Background: a small robotic mower cuts with one bar turning at 3,000 rpm, clockwise from above. It hits twigs and the odd stone, and should last a season.

- The hub's flat face lies on top. Two round lugs, 5 mm across and 1.6 mm long, stand at 13 mm either side of the axis; they centre and drive the bar.
- One M5 screw on the axis clamps it from below, with a 20 mm washer.
- A plastic wiper lies on the top face and is held by two 3.9 mm screws from below, 32 mm either side of the axis.
- Motor torque: 0.1 N m steady, 0.25 N m peak.
- Swept circle at least 160 mm. The guard's wall is at 97 mm radius; stay 5 mm clear of it.
- It must run in balance as made.
- Wet grass. 30,000 a year, plus spares.

The guard allows 184 mm; I take a 180 mm circle, which leaves 7 mm at the wall. Spin alone hardly loads the bar: about 180 N per arm over 47 mm² at the lug holes is 4 MPa. Stones and wear decide the steel, so it is 42CrMo4, hardened and tempered to about 45 HRC, hard enough to hold an edge and tough enough to bend before it breaks.

The stock is 1.9 mm thick, just more than the lugs' length, so they don't stand out below. The body is 30 mm wide. From 45 mm outward each leading edge steps 5 mm forward and is ground at 25 degrees from the top, which gives 43 mm of edge per arm.

Both arms are the same shape half a turn apart, so the bar balances. Outline and five holes are blanked in one stroke of a compound die, which keeps the holes true to the tips. Hardening, grinding and a zinc-flake coat follow, with no acid pickling. Electroplated zinc is ruled out: at 45 HRC the hydrogen from the bath can make the steel brittle, and the bar could crack and throw a piece.

The model, in build123d:

```python
"""Blade."""

import math
from functools import cache
from build123d import *

DRAFT = 1
CLEAR = 4.4
BLADE_D, BLADE_T, BLADE_W, EDGE_Y, EDGE_FROM, BEVEL = 180, 1.9, 30, 20, 45, 25
BLADE_HOLE = 5.5
LUGS_X = 13
LUG = 5
CLEANER_SCREWS_X = 32
UP = (Align.CENTER, Align.CENTER, Align.MIN)
CUTS = Mode.SUBTRACT


def tan(degrees):
    return math.tan(math.radians(degrees))


def post(d, z0, z1, draft=DRAFT, mode=Mode.ADD):
    """A round boss or hole, d across at z0, that narrows by its draft toward z1."""
    radii = (d / 2, d / 2 - abs(z1 - z0) * tan(draft))[:: 1 if z1 > z0 else -1]
    with Locations((0, 0, min(z0, z1))):
        Cone(*radii, abs(z1 - z0), align=UP, mode=mode) if draft else Cylinder(d / 2, abs(z1 - z0), align=UP, mode=mode)


def bore(d, z0, z1):
    post(d, z0, z1, 0, CUTS)


def prism(sketch, z0, z1, draft=DRAFT, mode=Mode.ADD, plane=Plane.XY):
    """The sketch at z0 over the plane, extruded to z1 and narrowing by its draft."""
    way = plane.z_dir * math.copysign(1, z1 - z0)
    solid = Solid.extrude(plane.offset(z0) * sketch, way * abs(z1 - z0))
    if draft:
        sides = [face for face in solid.faces() if abs(face.normal_at().dot(way)) < 0.5]
        solid = solid.draft(sides, Plane(plane.offset(z0).origin, z_dir=way), draft)
    add(solid, mode=mode)


def polygon(points, radius=0):
    area = sum(a[0] * b[1] - a[1] * b[0] for a, b in zip(points, [*points[1:], points[0]]))
    face = Face(Wire.make_polygon(points if area > 0 else points[::-1]))
    return face.fillet_2d(radius, face.vertices()) if radius else face


def blade_outline():
    """One arm's corners, from the root of its cutting edge round the tip; the other arm is half a turn on."""
    r, half = BLADE_D / 2, BLADE_W / 2
    arm = [(EDGE_FROM - 8, -half), (EDGE_FROM, -EDGE_Y), (math.sqrt(r**2 - EDGE_Y**2), -EDGE_Y), (math.sqrt(r**2 - half**2), half)]
    return arm + [(-x, -y) for x, y in arm]


def blade_holes():
    return [(0, BLADE_HOLE), *((s * x, d) for x, d in ((LUGS_X, LUG + 0.2), (CLEANER_SCREWS_X, CLEAR)) for s in (1, -1))]


@cache
def make_blade():
    """Turns clockwise seen from above, so that its drag tightens the screw."""
    rise = BLADE_T + 0.5
    with BuildPart() as bevel:
        prism(polygon([(-EDGE_Y, 0), (-EDGE_Y, rise), (rise / tan(BEVEL) - EDGE_Y, rise)]), EDGE_FROM - 10, BLADE_D, 0, plane=Plane.YZ)
    with BuildPart() as blade:
        prism(polygon(blade_outline(), 1), 0, BLADE_T, 0)
        with PolarLocations(0, 2):
            add(bevel.part, mode=CUTS)
        for x, d in blade_holes():
            with Locations((x, 0)):
                bore(d, 0, BLADE_T)
    return blade.part


result = make_blade()
```
